- **Function:** lower of two plates that hold a drone's two folding blades; it joins them to the motor.
- **Datum:** top of the motor's cap, z = 0, on the rotor axis; pivots on x.
- **Cap:** M3 threads at (±7.5, 0) and (0, ±10), for socket heads 5.5 mm across. A centring boss, 9.46 mm across, is 2 mm high.
- **Pivot pins:** 7 mm, at x = ±23.25, put in from below. Their heads are 10 mm across, 8 mm over two flats and 1.6 mm thick; they must not turn, and the cap traps them.
- **Blade roots:** 17.6 mm wide, on 15.5 mm washers that lie at z = 4.7. Blades must stop just past square to x.
- **Upper plate:** underside at z = 12.2, resting only on the blades' washers; four 2.8 mm holes, 1.5 mm deep, at (±12.4, ±6) take side loads.
- **Loads:** each blade pulls 1,500 N outward and lifts 55 N, about 0.2 m out; torque 3.4 N m.
- **Conditions:** chemical mist. 5,000 a year.

Both blades pull on this plate through the pins, so I look first at the section it loses most from, across the middle. There the pilot bore and two screw holes leave about 32 mm². Even if this plate took a blade's whole 1,500 N, that is 47 MPa, a small part of 7075-T6's strength. Bending from the lift comes on top and is to be tested.

The ends are 18 mm wide and 4.7 mm thick. The waist widens to 28 mm for the outer screws and steps down to 2.8 mm, so the screw heads sit low. Slots underneath, 8.1 mm wide and 1.8 mm deep, hold the pins' flats.

Two posts, 3 mm thick, stand between the blades and stop them. They end 0.2 mm below the upper plate, so that it clamps the blades and not the posts. Pegs of 2.7 mm on the posts enter its holes with 0.1 mm of play.

Posts, pegs and bores are milled in one set-up, which keeps them true to each other; the underside follows. Anodising protects the plate.

CAD program (CadQuery, mm):

```python
"""Lower hub plate."""

from math import sqrt
import cadquery as cq

CLEARANCE = {2: 2.4, 2.5: 2.7, 3: 3.4, 4: 4.5}
LEAD_IN = 0.3
SHAFT_HEAD_D = 9.5
PIVOT_X, HUB_R, WAIST_R = 23.25, 9, 14
LOWER_T, WAIST_T, WAIST_BEVEL, HUB_CHAMFER = 4.7, 2.8, 0.7, 0.4
POST_X, POST_T, GRIP_H, POST_CORNER = 12.4, 3, 7.5, 0.8
POST_H = GRIP_H - 0.2  # the upper plate bears on the blades and clears the posts
POST_L = 2 * HUB_R
PEG_D = 2.8
PEG_Y = 6
PEG_H = 1.4
PEG_PLAY = 0.1  # the two pins locate the upper plate; the pegs back them against side loads
HUB_SCREW_X, SCALLOP_R = 7.5, 5.5
HUB_SCREW_Y = 10
HEAD_ROOM_D = 6.2
PIN_D = 7
PIN_HEAD_D = 10
PIN_FLATS = 8
PIN_SLOT_DEPTH = 1.8
HUB_SCREWS = [(HUB_SCREW_X, 0), (0, HUB_SCREW_Y), (-HUB_SCREW_X, 0), (0, -HUB_SCREW_Y)]
PIVOTS = [(PIVOT_X, 0), (-PIVOT_X, 0)]
PEGS = [(side * POST_X, end * PEG_Y) for side in (-1, 1) for end in (-1, 1)]


def discs(places, d, z):
    return cq.Workplane("XY", origin=(0, 0, z)).pushPoints(places).circle(d / 2)


def hub_plan(z, end_r, waist_r):
    """Plan of a hub plate: a round end at each pivot, joined by tangents to the waist."""
    nx = (waist_r - end_r) / PIVOT_X
    ny = sqrt(1 - nx**2)
    end_x, end_y, waist_x, waist_y = PIVOT_X + end_r * nx, end_r * ny, waist_r * nx, waist_r * ny
    return (
        cq.Workplane("XY", origin=(0, 0, z))
        .moveTo(end_x, -end_y)
        .threePointArc((PIVOT_X + end_r, 0), (end_x, end_y))
        .lineTo(waist_x, waist_y)
        .threePointArc((0, waist_r), (-waist_x, waist_y))
        .lineTo(-end_x, end_y)
        .threePointArc((-PIVOT_X - end_r, 0), (-end_x, -end_y))
        .lineTo(-waist_x, -waist_y)
        .threePointArc((0, -waist_r), (waist_x, -waist_y))
        .close()
    )


def waist_bevel_plan(z, grow):
    """The line of the bevel on the lower plate's waist, which runs out toward the pivots."""
    return hub_plan(z, HUB_R + WAIST_BEVEL + 0.1 + grow, WAIST_R + grow)


def rounded_blocks(places, length, width, corner, z, height):
    return (
        cq.Workplane("XY", origin=(0, 0, z))
        .pushPoints(places)
        .rect(length, width)
        .extrude(height)
        .edges("|Z")
        .fillet(corner)
    )


plate = hub_plan(0, HUB_R, WAIST_R).extrude(LOWER_T).faces("<Z").edges().chamfer(HUB_CHAMFER)

# the waist is stepped down and bevelled
start = WAIST_T - WAIST_BEVEL - 1
waist = (
    waist_bevel_plan(start, 1)
    .extrude(WAIST_BEVEL + 1, taper=45)
    .union(waist_bevel_plan(0, 1).extrude(start))
    .union(
        cq.Workplane("XY", origin=(0, 0, start))
        .box(80, 2 * HUB_R, LOWER_T, centered=(True, True, False))
    )
)
plate = plate.intersect(waist)

posts = rounded_blocks([(-POST_X, 0), (POST_X, 0)], POST_T, POST_L, POST_CORNER, LOWER_T, POST_H)
pin_slots = rounded_blocks(PIVOTS, PIN_HEAD_D + 1, PIN_FLATS + 0.1, 2.1, 0, PIN_SLOT_DEPTH)

plate = (
    plate.union(posts)
    .union(discs(PEGS, PEG_D - PEG_PLAY, LOWER_T + POST_H).extrude(PEG_H))
    .cut(discs(HUB_SCREWS[1::2], 2 * SCALLOP_R, WAIST_T).extrude(LOWER_T - WAIST_T))
    .cut(discs(HUB_SCREWS[::2], HEAD_ROOM_D, WAIST_T).extrude(LOWER_T - WAIST_T))
    .cut(discs(HUB_SCREWS, CLEARANCE[3], 0).extrude(WAIST_T))
    .cut(discs([(0, 0)], SHAFT_HEAD_D, 0).extrude(LOWER_T))
    .cut(discs(PIVOTS, PIN_D, 0).extrude(LOWER_T))
    .cut(pin_slots)
    .cut(cq.Workplane(obj=cq.Solid.makeCone(SHAFT_HEAD_D / 2 + LEAD_IN, SHAFT_HEAD_D / 2 - 1, LEAD_IN + 1)))
)

result = plate
```
